On a drone's clockwise rotors (seen from above) the propeller must go on and off by hand. This part sits on the motor cap and holds the propeller's hub.

Datum: the cap's flat top, on the shaft axis.

- Cap: flat to a radius of 11.2 mm, with two M2 threads 6.4 mm either side of the axis.
- Shaft: 3 mm across, standing 8.9 mm up through this part. It centres the hub, whose guide, 4.9 mm across, reaches down inside the spring to 1.1 mm above the cap when locked.
- Hub: two opposite lugs, 4 mm wide, reaching 7.3 mm from the axis, 2.65 to 3.85 mm up when locked. Between them the hub is 10 mm across; its plate starts 5.8 mm up.
- The hub has heels of 6.8 mm reach, 45 to 60° ahead of each lug in the direction of rotation. They must pass here, and foul a mount of the opposite hand.
- A spring, 6.2 mm outside, pushes the hub up with about 4 N. It must stay on the motor when the propeller is off.
- Thrust 7.5 N, torque up to 0.14 N m, vibration at 9,000 rpm.
- 8,000 a year, used outdoors.

Push and twist is the quickest joint to work by hand, and the spring that is already there can lock it. Glass-filled nylon is stiff enough for thin hooks, and moulding forms them at no extra work.

A disc, 20 mm across and 1.8 mm thick, is held by two countersunk screws, so nothing stands in the hub's way. Two hooks reach over the lugs. Near each hook's open end a nub hangs 0.55 mm down. The hub can be pressed down 0.85 mm, so its lugs pass the nubs, and the spring then holds them behind.

At the closed end a stop drives each lug. It touches the lug's flat side with its inner edge, 5.55 mm from the axis, and pushes square to that side, so the lever arm is 5.2 mm: 140 / (2 x 5.2) = 13 N. Rotation therefore pushes the joint closed. Thrust and spring put 5.9 N on each 1.1 mm lip, about 9 MPa.

Openings through the disc under the lips let a two-plate mould form the hooks. The centre hole is 6.0 mm at its foot and grips the spring's end coil by 0.2 mm. Such springs vary by some 0.1 mm either way in diameter, so a small one is still held by 0.1 mm; a foot of 6.12 mm would grip by only 0.08 mm and let it fall out with the propeller off. Squeezed to 6.0 mm, the coil of 0.5 mm wire is 5.0 mm inside and still clears the hub's 4.9 mm guide.

CAD program (FreeCAD, mm):

```python
"""CW propeller mount. Heights count from the motor's seat: the cap's flat top, the brief's datum, lies at z = 18.5."""

import FreeCAD as App
import Part
from FreeCAD import Vector

CAP_TOP = 18.5
MOUNT_D = 20
MOUNT_TOP = 20.3
MOUNT_SCREWS = 6.4
LUG = (21.15, 22.35, 4, 7.3)
HOOK = (5.55, 7.6, 9.6, 23.45)
NUB = 0.55
SPRING_GRIP = (6, 0.8)  # across, high; holds the end coil of a 6.2 spring, even one 0.1 under size

ORIGIN = Vector(0, 0, 0)
AXIS = Vector(0, 0, 1)


def half_section(profile):
    """A profile of (radius, z) to revolve about z."""
    points = [Vector(r, 0, z) for r, z in profile]
    return Part.Face(Part.makePolygon(points + points[:1]))


def sector(r0, r1, z0, z1, start, end):
    face = half_section([(r0, z0), (r1, z0), (r1, z1), (r0, z1)])
    return face.revolve(ORIGIN, AXIS, end - start).rotated(ORIGIN, AXIS, start)


def hook_spans():
    """Angles of each hook's stop, lip and latch nub, for the anticlockwise mount."""
    return [(a - 32, a - 21.5, a + 20.5, a + 30) for a in (90, 270)]


hand = -1

(inner, middle, outer, top), grip, land = HOOK, SPRING_GRIP[0] / 2, CAP_TOP + SPRING_GRIP[1]
rim = MOUNT_D / 2 - 0.2
mount = half_section([
    (grip, CAP_TOP), (MOUNT_D / 2, CAP_TOP), (rim, MOUNT_TOP),
    (3.4, MOUNT_TOP), (3.4, land + 0.4), (grip, land),
]).revolve(ORIGIN, AXIS, 360)
mount = mount.makeFillet(0.5, [e for e in mount.Edges
                               if isinstance(e.Curve, Part.Circle) and abs(e.Curve.Radius - rim) < 1e-4])

for stop, lip, nub, end in hook_spans():
    mount = mount.cut(sector(inner - 0.1, middle, CAP_TOP - 1, MOUNT_TOP + 1, lip, end + 2))
    mount = mount.fuse([
        sector(middle, outer - 0.4, MOUNT_TOP - 0.1, top, stop, end),
        sector(inner, middle, MOUNT_TOP - 0.1, top, stop, lip),
    ]).removeSplitter()
    mount = mount.fuse([
        sector(inner, middle, LUG[1], top, lip, end),
        sector(inner + 0.5, middle, LUG[1] - NUB, LUG[1], nub, end),
    ]).removeSplitter()

screw = half_section([(0, 1), (2.3, 1), (2.3, 0), (1.1, -1.2), (1.1, -3), (0, -3)]).revolve(ORIGIN, AXIS, 360)
for x in (MOUNT_SCREWS, -MOUNT_SCREWS):
    mount = mount.cut(screw.translated(Vector(x, 0, MOUNT_TOP)))
mount = mount.removeSplitter()

if hand < 0:
    mount = mount.mirror(ORIGIN, Vector(1, 0, 0))

result = mount
Part.show(result)
```
